- A removable panel in a cart's right flank, taken off at every battery change with a hand tool.
- Datum: heights from the ground, y from the cart's centre plane, x rearward from the middle of the front seam.
- Neighbouring panels meet it at seams 1.5 mm wide. Their middles are at x = 0, at x = 199 mm and at 216 mm high, with a 12 mm radius at the upper rear corner.
- The flank is flat at y = 240 mm. Below 115 mm it tucks in by 8 degrees, down to its edge at 80 mm.
- Chassis floor: top at 83 mm, 3 mm thick, outer edge at y = 228 mm. M4 screws come up through it at x = 34 and 166, y = 211, with 1.5 mm of adjustment in y.
- Battery leads reach out to y = 156 mm.
- No fastener may show on the flank.
- Hand pressure and light knocks. 100 a year.

Every screw must come from below, so the door stands on two feet and has to be stiff enough to hold its own upper edge.

The skin is 3 mm thick and follows the flank, with its lower 35 mm tucked in. On each foot, 14 mm wide and 12 mm high, stands a 3 mm rib. It is over 30 mm deep at the foot, where the bending is greatest, and narrows to 8 mm at the top. A shelf 2 mm thick runs along the upper edge between and beyond the ribs, and keeps the seam straight.

Sintered PA12 makes skin, ribs and feet in one piece. Vacuum forming could not give the ribs, and a mould does not pay at 100 a year. The part is painted afterwards.

The door comes off often, so screws do not cut into the plastic. Each foot has a 5.6 mm hole, 9.5 mm deep, for a heat-set M4 insert 8 mm long. The common M4 insert wants about that size, and a 5 mm hole would be 0.6 mm too tight. If the data sheet of the insert that is bought gives another size, the holes follow it. At 5.6 mm, 4.2 mm of the foot stays on either side.

CAD program (CadQuery, mm):

```python
"""Battery door. Two ribbed feet stand on the chassis and are screwed from below. The brief's x = 0, the middle of the front seam, is x = -502 here"""

import math
import cadquery as cq

WALL = 3  # skin, as thick as the neighbouring panels
SEAM = 1.5
HALF_BASE, SKIRT_Z, BEVEL_Z, BEVEL = 240, 80, 115, 8  # the lower edge of the base tucks in by BEVEL degrees
FRONT_SEAM_X = -502
CHASSIS_T = 3
FLOOR = SKIRT_Z + CHASSIS_T
BLOCK = 16
INSERT = (5.6, 8)  # heat-set, M4: its hole and its length
BAY_X, BAY_TOP, BAY_R, BAY_FEET, BAY_SCREW_Y = -303, 216, 12, (-468, -336), 211  # the battery's door, in the right side


def tan(degrees):
    return math.tan(math.radians(degrees))


def along(points, x0, x1):
    """A face given in (y, z), run through from x0 to x1."""
    return cq.Workplane("YZ", origin=(x0, 0, 0)).polyline(points).close().extrude(x1 - x0)


def bay_profile(grow):
    """Side view of the battery's door, which takes the lower front corner of the right side cover."""
    right, top, radius = BAY_X + grow, BAY_TOP + grow, BAY_R + grow
    return (
        cq.Workplane("XZ")
        .moveTo(FRONT_SEAM_X - 30, SKIRT_Z - 30)
        .lineTo(right, SKIRT_Z - 30)
        .lineTo(right, top - radius)
        .tangentArcPoint((right - radius, top), relative=False)
        .lineTo(FRONT_SEAM_X - 30, top)
        .close()
    )


BAY_SCREWS = [(x, BAY_SCREW_Y) for x in BAY_FEET]


def face(inset):
    return [(HALF_BASE - inset - (BEVEL_Z - SKIRT_Z) * tan(BEVEL), SKIRT_Z), (HALF_BASE - inset, BEVEL_Z), (HALF_BASE - inset, BAY_TOP)]


front, heel, inside = FRONT_SEAM_X + SEAM / 2, BAY_SCREW_Y - BLOCK / 2, HALF_BASE - 1

door = along(face(0) + face(WALL)[::-1], front, BAY_X)
door = door.union(
    cq.Workplane("XY", origin=(front + 4, inside - 10, BAY_TOP - 8))
    .box(BAY_X - BAY_R - front - 4, 10, 2, centered=False)
)
for x in BAY_FEET:
    foot = cq.Workplane("XY", origin=(x, heel, FLOOR)).box(14, HALF_BASE - 6 - heel, 12, centered=(True, False, False))
    rib = along(
        [(heel, FLOOR + 11), (inside - 4, FLOOR + 11), (inside, BEVEL_Z + 10), (inside, BAY_TOP - 7), (inside - 10, BAY_TOP - 7)],
        x - 1.5,
        x + 1.5,
    )
    door = door.union(foot).union(rib)

door = door.intersect(bay_profile(-SEAM / 2).extrude(300, both=True))
door = door.cut(
    cq.Workplane("XY", origin=(0, 0, FLOOR))
    .pushPoints(BAY_SCREWS)
    .circle(INSERT[0] / 2)
    .extrude(INSERT[1] + 1.5)
)

result = door
```
